The elbow joint of a 16 kg robot arm needs its output flange: the piece between the gear and the forearm's socket. It passes up to 150 Nm. 100 a year.

Heights are from the seam, positive toward the gear:

- Gear ring: 83 mm outside, face at 4, ten M4 threads on a 73 mm circle, which begin at 16, behind clearance holes. Screws come from the forearm's side.
- Forearm socket: 101 mm bore, 14 mm deep below the seam. Ten countersunk M4 screws come in radially at -6.
- A plastic sealing ring, 104.9 mm bore and 1.9 mm thick, is pressed on at the seam. The joint's housing begins at 2 and turns against it.
- Motor shaft bearing, 37 mm outside, from -3 to 4. It must float, on a spring washer 1.2 mm high.
- Cable tube: 19.96 mm outside, glued in, with an 18 mm bore. Its end sits at -11.8.

Five round neighbours share one axis, so this is a turned part, made from bar in two set-ups. 7075-T6 is chosen for the short M4 threads and the screw seats, which carry the full torque: 150 Nm on a 36.5 mm radius is 411 N for each of the ten gear screws.

On the gear side a shallow rim centres the 83 mm ring. Inside it a pocket 8.2 mm deep takes the bearing and its washer, with a sliding fit so that the bearing can float. Below that, a 20 mm bore with a 1.2 mm lip stops the tube.

The spigot is 100.9 mm across and 13 mm long. A lip 105 mm across and 1.6 mm thick bears on the socket and grips the sealing ring.

The gear screws' heads sink into 8 mm counterbores. The radial threads lie midway between them; in line, their drill points would break into the counterbores.

The model, in CadQuery:

```python
"""Medium output flange."""

import math
import cadquery as cq

spigot = (50.5, 13)              # radius, length
seam_screws = (4, 12, 10)        # thread, length, count
gear_radii = (31.5, 41.5, 52)    # pitch circle, roller race, outside
output_screws = (4, 30, 10, 36.5)  # thread, length, count, radius
bearing = (6805, 25, 37)         # number, bore, outside
tube_radius = bearing[1] / 2 - 2.5

BEARING_WIDTH, FLANGE_FACE, FLANGE_SEAT = 7, 4, -6
BEARING_FLOAT = 1.2
SLIP = 0.02
SEAM_PLAY = 0.06
PITCH = {3: 0.5, 4: 0.7, 5: 0.8, 6: 1, 8: 1.25}
CLEARANCE = {3: 3.4, 4: 4.5, 5: 5.5, 6: 6.6, 8: 9}


def tan(degrees):
    return math.tan(math.radians(degrees))


def tap_blind(radius, z, thread, depth):
    """A thread over its tap drill, which goes three pitches deeper and ends in the drill's point."""
    core, bottom = round(thread - PITCH[thread], 1) / 2, depth + 3 * PITCH[thread]
    return (
        cq.Workplane("XY", origin=(0, 0, z))
        .polyline([
            (radius, 0), (radius, thread / 2), (radius - depth, thread / 2), (radius - depth, core),
            (radius - bottom, core), (radius - bottom - core / tan(59), 0)])
        .close()
        .revolve(360, (0, 0, 0), (1, 0, 0))
    )


def output_flange_blank():
    """The front bearing slides in its pocket, H7, on a wave washer; the rear bearing alone locates the shaft."""
    outer, length = spigot[0] - SEAM_PLAY, spigot[1]
    tube, mouth, pocket, spline = tube_radius, tube_radius - 1, bearing[2] / 2 + SLIP / 2, gear_radii[1]
    lip, floor = spigot[0] + 2, FLANGE_FACE - BEARING_WIDTH - BEARING_FLOAT
    return (
        cq.Workplane("XZ")
        .polyline([
            (mouth, -length), (outer - 0.8, -length), (outer, 0.8 - length), (outer, 0), (lip, 0), (lip, 1.6), (spline + 2.5, 1.6),
            (spline + 2.5, FLANGE_FACE + 3), (spline + 0.5, FLANGE_FACE + 3), (spline, FLANGE_FACE + 2.5), (spline, FLANGE_FACE),
            (pocket + 0.5, FLANGE_FACE), (pocket, FLANGE_FACE - 0.5), (pocket, floor), (tube + 0.3, floor), (tube, floor - 0.3),
            (tube, 1.2 - length), (mouth, 1.2 - length)])
        .close()
        .revolve(360, (0, 0, 0), (0, 1, 0))
        .faces("<Z").edges(cq.selectors.RadiusNthSelector(0)).fillet(1)
    )


thread, length = output_screws[0], spigot[1]
flange = (
    output_flange_blank()
    .faces("<Z").workplane(origin=(0, 0, 0))
    .polarArray(output_screws[3], 0, 360, output_screws[2])
    .cboreHole(CLEARANCE[thread], 2 * thread, length + FLANGE_SEAT)
)

# The radial screws under a band
seam_hole = tap_blind(spigot[0], 0.5 - length / 2, seam_screws[0], 7.5)
count = seam_screws[2]
for k in range(count):
    flange = flange.cut(seam_hole.rotate((0, 0, 0), (0, 0, 1), (k + 0.5) * 360 / count))

result = flange
```
